We need a low rim piece that keeps a cup from sliding off a toy's tray and that a child can prise off again.

It plugs into two slots in the tray's flat top, 36 mm apart between centres. Each slot is 6 mm long and 2.8 to 3.5 mm wide, widened in its middle to a 4 mm round hole; the tray is 12 mm thick. These are the sizes at half the thickness: toward both faces the walls open by 0.6° a side, but the hole first stays straight for 2.2 mm each way, and is 4.08 mm wide at the top. On the front edge the slots run along your strip, and at the sides they run across it, and one piece has to hold in both. At the front, the next strip begins 6.2 mm beyond one of the holes.

The cup weighs 100 g and only nudges the rim. Four go in each kit, so 80,000 a year, used indoors.

A 100 g cup needs only a low step, so the strip is 3 mm high, 8 mm wide and 45.3 mm long.

Two pegs, 4.5 mm long, go into the widened holes. A widened slot has solid wall on two sides only, and which two depends on how the slot runs. Each peg therefore has four crests, 4.09 mm across, and two of them always find the wall.

For lifting, one end is bevelled from below to a lip 1 mm thick, with 2 mm of room under it for a fingernail. That end reaches 5.8 mm past its peg and so stays 0.4 mm clear of the next strip. No nail gets in through that gap, so there the strip is to be plugged in the other way round, with its lip at the free end; the pegs fit either way. Seven shallow round sockets, 1.6 mm deep, line the top.

Once off, the strip is small enough to choke on: 45.3 mm long, 8 mm wide and 7.5 mm high with its pegs, it goes wholly into the small-parts cylinder, which is 31.7 mm across and 25.4 to 57.1 mm deep. The kit is therefore not for children under three, and its box must carry that warning.

At 80,000 a year an ABS moulding from a plain two-part mould is the obvious choice. The pegs point the way it opens, and the parting runs under the lip.

The part in CadQuery (millimetres):

```python
"""Blue strip."""

import math
import cadquery as cq

DRAFT = 0.6  # on all deep walls of the mouldings
TAPER = math.tan(math.radians(DRAFT))
GRIP = 0.09
CREST_W, RELIEF = 1, 0.02  # beside its crests a stud is clear of the hole, which is only pressed oval: 10 to 20 N pull it out
PITCH = 12
SMALL = 4
LAND = 2.2
PEG_L = 4.5
STRIP_W, STRIP_T, STRIP_NOSE_T = 8, 3, 1
STRIP_TAIL, STRIP_NOSE, STRIP_BEVEL = 3.5, 5.8, 4


def row(count, step=PITCH):
    """Places of evenly spaced holes, about zero."""
    return [(k - (count - 1) / 2) * step for k in range(count)]


def relieve(stud, hole, length):
    """Cuts a stud back under the size of its hole, but for four narrow crests; the first lies toward +x."""
    base = cq.Workplane("XY", origin=(0, 0, -0.4))
    section = base.circle(hole / 2 - RELIEF).extrude(length + 1, taper=DRAFT)
    for size in ((2 * hole, CREST_W), (CREST_W, 2 * hole)):
        section = section.union(base.rect(*size).extrude(length + 1, taper=DRAFT))
    return stud.intersect(section)


def plug_side(hole, length):
    """Section of a plug from its root to its chamfered tip: it follows the taper of the hole, and its last part is straight."""
    r, tip = (hole + GRIP) / 2, length - 0.4
    straight = max(0, tip - LAND)
    return (0, -0.4), (r + (straight + 0.4) * TAPER, -0.4), (r, straight), (r, tip), (r - 0.3, length)


def peg(length=PEG_L):
    """Peg of the 4 mm system; with four crests it holds in a slot that runs either way."""
    stud = (
        cq.Workplane("XZ")
        .polyline([*plug_side(SMALL, length), (0, length)])
        .close()
        .revolve(360, (0, 0, 0), (0, 1, 0))
    )
    return relieve(stud, SMALL, length)


rings = 7

xs = row(rings, PITCH / 2)
tail, nose = xs[0] - STRIP_TAIL, xs[-1] + STRIP_NOSE
places = [(x, 0) for x in xs]
top = cq.Workplane("XY", origin=(0, 0, STRIP_T))

part = (
    cq.Workplane("XZ")
    .polyline([
        (tail, 0),
        (nose - STRIP_BEVEL + 0.5, 0),
        (nose, STRIP_T - STRIP_NOSE_T),
        (nose, STRIP_T),
        (tail, STRIP_T),
    ])
    .close()
    .extrude(STRIP_W / 2, both=True)
)

recess = (
    top.rect(xs[-1] - xs[0], STRIP_W - 2)
    .extrude(-0.4)
    .cut(top.pushPoints(places).circle(SMALL / 2 + 0.6).extrude(-0.4))
)
part = part.cut(recess)
part = part.cut(top.pushPoints(places).circle(SMALL / 2).extrude(-1.6))

hanging_peg = peg().rotate((0, 0, 0), (1, 0, 0), 180)
for x in (xs[0], xs[-1]):
    part = part.union(hanging_peg.translate((x, 0, 0)))

result = part
```
